A hardness tester's turret needs a body that guides a vertical diamond rod in two sapphire jewels, 3 x 5 x 2, at z = -20.5 to -18.5 and 30 to 32 above the turret's underside; the rod has 0.005 of play and must fall by its own weight. The body hangs in an 11 bore, and a ring 0.1 clear of the turret grips it from below with a recess 16 across down to z = -3 and 12.5 below; three radial screws at z = -2 must shift it 0.5 any way. An acetal sleeve of 10 bore slides dry on it from z = 14 up, a guard of 10 bore pushes up at z = -12.5 with at most 140 N, and the rod's collar stops at z = -20.5, kept from turning by a 1 mm pin 3.75 off the axis; 120 a year.

The rod only falls freely if both jewels share one axis. A single bore is therefore reamed to 4.99 through the full 52.5 length, and each jewel is pressed in with 0.01 of interference. Seats bored from opposite ends could lie on two axes. The rod has 1 of room a side between the jewels.

Brass is turned and reamed easily, acetal slides on it dry, and the guard's 140 N on 25 mm² of shoulder is under 6 MPa.

The outside follows the neighbours. The top is 9.95 across and guides the sleeve over 18. The 15 flange is 3 thick, so the ring clamps it and not the turret. Flange and 11.5 neck each leave 0.5 a side in the ring for centring. Where the neck drops to 9.95, its shoulder stops the guard at z = -12.5. The pin's hole, 1.05 across and 3 deep, has about 0.7 of metal on each side.

The model, in OpenSCAD:

```openscad
// Cartridge body.

$fn = 96;

PLAY = 0.05;  // taken off the outside where sleeve and guard fit; added to the pin's hole, as room for glue
TIGHT = 0.02;  // press fits; half of it is taken off the bore that the jewels are pressed into

BODY_D = 10;
BODY_LOW = -20.5;
BODY_TOP = 32;
BODY_FLANGE_D = 15;
JEWEL_D = 5;
BODY_FLANGE_T = 3;
GUARD_LAP = 8;
JEWEL_SEAT = JEWEL_D - TIGHT / 2;
BODY_NECK_D = 11.5;
GUIDE_PIN_ON = [0, 3.75, BODY_LOW - 3];

// A closed (diameter, z) profile revolved about z.
module turn(points) {
    rotate_extrude()
        polygon([for (p = points) [p[0] / 2, p[1]]]);
}

// A stepped shaft along z from start, each land [diameter, z of its end].
module steps(start, lands, hole) {
    last = len(lands) - 1;
    turn([
        [hole, start],
        for (i = [0 : last]) each [
            [lands[i][0], i == 0 ? start : lands[i - 1][1]],
            lands[i]
        ],
        [hole, lands[last][1]]
    ]);
}

module body() {
    difference() {
        steps(BODY_LOW, [
            [BODY_D - PLAY, BODY_LOW + GUARD_LAP],
            [BODY_NECK_D, -BODY_FLANGE_T],
            [BODY_FLANGE_D, 0],
            [BODY_D - PLAY, BODY_TOP]
        ], hole = JEWEL_SEAT);  // one reamed bore lines up both jewels
        translate(GUIDE_PIN_ON)
            cylinder(d = 1 + PLAY, h = 6);
    }
}

body();
```
